At the front of a quadcopter, this part holds the removable body down to a 2 mm deck plate. The body's front tie is a 5 mm hexagon bar, 20 mm long and crosswise, with its axis 3.5 mm above the deck; a 6.4 mm wide fork in the plate, open to the front, ends 4.5 mm behind that axis, its inner corners rounded to 3 mm. Parts of the body on either side leave 20.2 mm between them, and 8.5 mm is free below the plate. A camera 28 mm high and 16 mm deep, pivoting 9.4 mm behind and 16.3 mm above the bar's axis, tilts up 15 to 45 degrees just overhead. A nose impact can pull the bar up with 110 N, the bar must stay put when its screws are out, and 400 are made a year.

A head above the plate, a neck in the fork and a skid below let the part slide on without its own screws. It is PETG, printed lying on its front face so that the beads run down the neck, along the pull, and along the skid, which bends.

The jaw is 1.95 mm high and grips the 2 mm plate by 0.05 mm. The neck is 6 mm wide and 9 mm long; 110 N over its 50 mm² is only 2.2 MPa. The skid is 33 mm wide and 3.5 mm thick, to spread the pull under the deck. It is the harder worked: each wing reaches 13.5 mm out from the neck, and half the pull spread evenly along it gives 55 N × 6.75 mm = 371 N mm, or 21 MPa on a section modulus of 17.6 mm³. PETG bears about 45 MPa along its beads but perhaps half of that across its layers, so the part must not be printed standing on the skid's end.

The head is 19.6 mm wide and 7.1 mm high. Its 2.6 mm bevels let the camera pass with about 0.2 mm to spare. The hexagon socket is loose at its mouths and 0.05 mm tight over the middle 4 mm, which retains the bar. The roof over the bar is only 1.1 mm thick and bends across the layers: about 10 MPa if the pull spreads along the whole socket, but if the tight 4 mm takes it all, 110 N × 2.9 mm / 8 = 40 N mm on a section modulus of 0.81 mm³ is 49 MPa, over twice what the layers bear. So pull a first print to 110 N before making the rest; if its roof splits, the tight middle must grow to 12 mm, which cuts that worst case to a third, about 16 MPa.

The part in build123d (millimetres):

```python
"""Nose mount."""

from build123d import *

MIDDLE_T = 2
SIDE_T = 2
LEAD_IN = 0.3
PRINT_PLAY = 0.2
PRINT_GRIP = 0.05  # by which a printed socket or jaw is tighter than what it holds
POD_GAP = 29  # takes a camera 28 wide, with a 0.5 washer on each side
POD_HALF = POD_GAP / 2 + SIDE_T
LOW_H = 3.5
FORK_W = 6.4
STANDOFF_AF = 5
FRONT_STANDOFF_L = 20
SOCKET_LAND = 4  # the tight middle of a socket, which keeps its standoff when the screws are out
MOUNT_L = 9
NOSE_HEAD = (7.1, 2.6)  # height and bevel
SKID_T, SKID_BEVEL = 3.5, 1
NECK_W = FORK_W - 2 * PRINT_PLAY


def socket(width):
    """The room for a standoff along x: a lead-in at each mouth, narrowing to a tight land in the middle."""
    mouth = STANDOFF_AF + PRINT_PLAY
    half = [(SOCKET_LAND / 2, STANDOFF_AF - PRINT_GRIP), (width / 2 - LEAD_IN, mouth), (width / 2, mouth + 2 * LEAD_IN)]
    with BuildPart(mode=Mode.PRIVATE) as room:
        for x, flats in [(-x, flats) for x, flats in reversed(half)] + half:
            with BuildSketch(Plane.YZ.offset(x)):
                RegularPolygon(flats / 2, 6, major_radius=False)
        loft(ruled=True)
    return room.part


def head_profile(height, bevel):
    """A mount's head as seen along its standoff, standing on the deck."""
    with BuildSketch(mode=Mode.PRIVATE) as head:
        Rectangle(MOUNT_L, height, align=(Align.CENTER, Align.MIN))
        chamfer(head.vertices().group_by(Axis.Y)[-1], bevel)
    return head.sketch


standoff_l = FRONT_STANDOFF_L
head_size = NOSE_HEAD

head_w, jaw = standoff_l - 2 * PRINT_PLAY, MIDDLE_T - PRINT_GRIP
with BuildPart() as block:
    with BuildSketch(Plane.YZ) as head:
        add(head_profile(*head_size))
        chamfer(head.vertices().group_by(Axis.Y)[0].sort_by(Axis.X)[-1], LEAD_IN)
    extrude(amount=head_w / 2, both=True)
    with BuildSketch(Plane.YZ) as skid:
        with Locations((0, -jaw)):
            Rectangle(MOUNT_L, SKID_T, align=(Align.CENTER, Align.MAX))
        chamfer(skid.vertices().group_by(Axis.Y)[0], SKID_BEVEL)
        chamfer(skid.vertices().group_by(Axis.Y)[-1].sort_by(Axis.X)[-1], LEAD_IN)
    extrude(amount=POD_HALF, both=True)
    with BuildSketch(Plane.XY.offset(LEAD_IN)) as neck:
        Rectangle(NECK_W, MOUNT_L)
        fillet(neck.vertices().group_by(Axis.Y)[-1], NECK_W / 2 - PRINT_PLAY)
    extrude(amount=-jaw - 2 * LEAD_IN)
    with Locations((0, 0, LOW_H)):
        add(socket(head_w), mode=Mode.SUBTRACT)

result = block.part
```
